Inside a robot's base, the supply cables meet the inner harness. We need the bracket that holds this junction. Distances run rearward from the swing axis and upward from the mounting face.

- Floor at 14 mm height, with two M5 threads at 247 mm, 50 mm either side of centre. A round step rises from it at 131 mm.
- The bracket comes in already wired, through a rear opening 176 mm wide, from 24 to 140 mm height. The box ends at 317 mm.
- A lid opening above spans 242 to 313 mm.
- Three couplers face rearward; their plugs are 51.6 × 9.6, 26.4 × 9.6 and 32 × 5 mm. Pushing one in takes up to 100 N. The harness plugs into their front. Each body is 4 mm wider and higher than its plug and reaches 10 mm in front of a 2 mm wall; its two M3 screws sit 7 mm beyond the plug's ends.
- Air tubes pass on the centre line at 42 mm height, in a grommet for a 16 mm hole.
- A battery board (holes 32 × 60 mm) and two cells, 15 mm across, are serviced from above.
- The harness needs a clip at 145 mm, 14.5 mm off centre.

200 a year.

One strip of 2 mm S235, laser-cut and bent twice, gives three faces: a foot on the floor, an upright wall for the couplers, and a shelf for board and cells right under the lid.

It is 168 mm wide and 100 mm high, so it passes the 176 by 116 mm opening. Its two screws stand about 15 mm in front of the wall, under the lid opening. The couplers end 5 mm short of the screws' axes, and the harness plugs stand out from there: centred 46 mm off the centre line, they would be right over the screws, and no driver would reach these. So the couplers sit in between the screws: power on the centre line at 62 mm height, brake and encoder at 86 mm height, 25 and 27 mm off centre on opposite sides. The nearest plug ends 7 mm beside a screw's axis, and the screw's head takes 4.25 mm of that.

Plugs push the wall forward. With 100 N at about 70 mm above the bend, 7 N m acts on 168 × 2 mm of sheet, or 62 MPa. The foot runs on 112 mm ahead of the screws and braces the bracket against the floor. This tongue, 52 mm wide, also carries the harness clip, and it ends 4 mm short of the round step.

Windows, grommet hole and the holes for pressed-in standoffs and nuts are all cut in the flat. Zinc plating follows.

The part in OpenSCAD (millimetres):

```openscad
/*
Connector bracket.

The part's origin is the middle of the foot's front end, on the box floor: 135 mm behind the swing axis and 14 mm above the mounting face.
Its x runs rearward along the foot and its z up. The places in the constants count from the swing axis and the mounting face, with x forward; only BOARD_HOLES count from the board's middle.
*/

$fn = 96;
eps = 0.01;

BOX_FLOOR = 14;
BRACKET_TAPS = [for (y = [-50, 50]) [-247, y]];
PURGE_TAP = [0, 42];
SHELF_T = 2;
SHELF_LEGS = [125, 92, 50];
SHELF_X = -135;
SHELF_HALF = 84;
GROMMET_HOLE = 16;
// They sit between the foot's screws, so that a driver gets down past the harness plugs
COUPLERS = [  // at, plug, w, h
    [[0, 62], "Mini-Fit 2x12", 51.6, 9.6],   // power
    [[-25, 86], "Mini-Fit 2x6", 26.4, 9.6],  // brake
    [[27, 86], "DF11 2x15", 32, 5]           // encoder
];
BOARD_X = -290;
BOARD_HOLES = [for (x = [-16, 16], y = [-30, 30]) [x, y]];
CELL_Y = 72;
CELL_D = 15;
BASE_POST = [-145, 14.5];
// holes for self-clinching standoffs and M5 nuts
CLINCH_3 = 4.2;
CLINCH_5 = 7.1;
CLINCH_NUT = 6.4;

CORNER_R = 4;
BEND_IN = SHELF_T;            // inner bend radius
BEND_OUT = BEND_IN + SHELF_T;

// Bend centres in the side view, as [x, z]
foot = SHELF_LEGS[0];
low_bend = [foot, BEND_OUT];
high_bend = [foot + BEND_OUT + BEND_IN, BEND_OUT + SHELF_LEGS[1]];
end = high_bend[0] + SHELF_LEGS[2];
top = high_bend[1] + BEND_OUT;

function clip_arm(d) = d / 2 + 7;

function arc(centre, r, from, to, n = $fn / 4) =
    [for (i = [0:n]) let (a = from + (to - from) * i / n) centre + r * [cos(a), sin(a)]];

module disc(d, at) {
    translate(at) circle(d = d);
}

// The folded strip seen from the side, x and z
module side_view() {
    polygon(concat(
        [[-eps, 0]],
        arc(low_bend, BEND_OUT, -90, 0),
        arc(high_bend, BEND_IN, 180, 90),
        [[end + eps, top - SHELF_T], [end + eps, top]],
        arc(high_bend, BEND_OUT, 90, 180),
        arc(low_bend, BEND_IN, 0, -90),
        [[-eps, SHELF_T]]
    ));
}

// Foot and top seen from above, x and y
module plan_view() {
    r = CORNER_R;
    difference() {
        polygon(concat(
            arc([r, -26 + r], r, 180, 270),
            [[70, -26], [foot - 26, -SHELF_HALF]],
            arc([end - r, -SHELF_HALF + r], r, -90, 0),
            arc([end - r, SHELF_HALF - r], r, 0, 90),
            [[foot - 26, SHELF_HALF], [70, 26]],
            arc([r, 26 - r], r, 90, 180)
        ));

        // Foot
        for (p = BRACKET_TAPS) disc(5.5, [SHELF_X - p[0], -p[1]]);
        disc(CLINCH_5, [SHELF_X - BASE_POST[0], -BASE_POST[1]]);

        // Top
        for (p = BOARD_HOLES) disc(CLINCH_3, [SHELF_X - BOARD_X - p[0], p[1]]);
        for (side = [-1, 1])
            disc(CLINCH_NUT, [SHELF_X - BOARD_X, side * (CELL_Y - clip_arm(CELL_D))]);
    }
}

// Openings in the wall, y and z
module wall_windows() {
    disc(GROMMET_HOLE, [0, PURGE_TAP[1] - BOX_FLOOR]);
    for (c = COUPLERS) {
        w = c[2];
        h = c[3];
        translate([-c[0][0], c[0][1] - BOX_FLOOR]) {
            square([w + 2 * 2.2, h + 2 * 2.2], center = true);
            for (side = [-1, 1]) disc(3.4, [side * (w / 2 + 7), 0]);
        }
    }
}

difference() {
    intersection() {
        rotate([90, 0, 0])
            linear_extrude(2 * SHELF_HALF + 2, center = true) side_view();
        translate([0, 0, -1])
            linear_extrude(top + 2) plan_view();
    }
    translate([foot + BEND_IN - eps, 0, 0])
        rotate([90, 0, 90])
            linear_extrude(SHELF_T + 2 * eps) wall_windows();
}
```
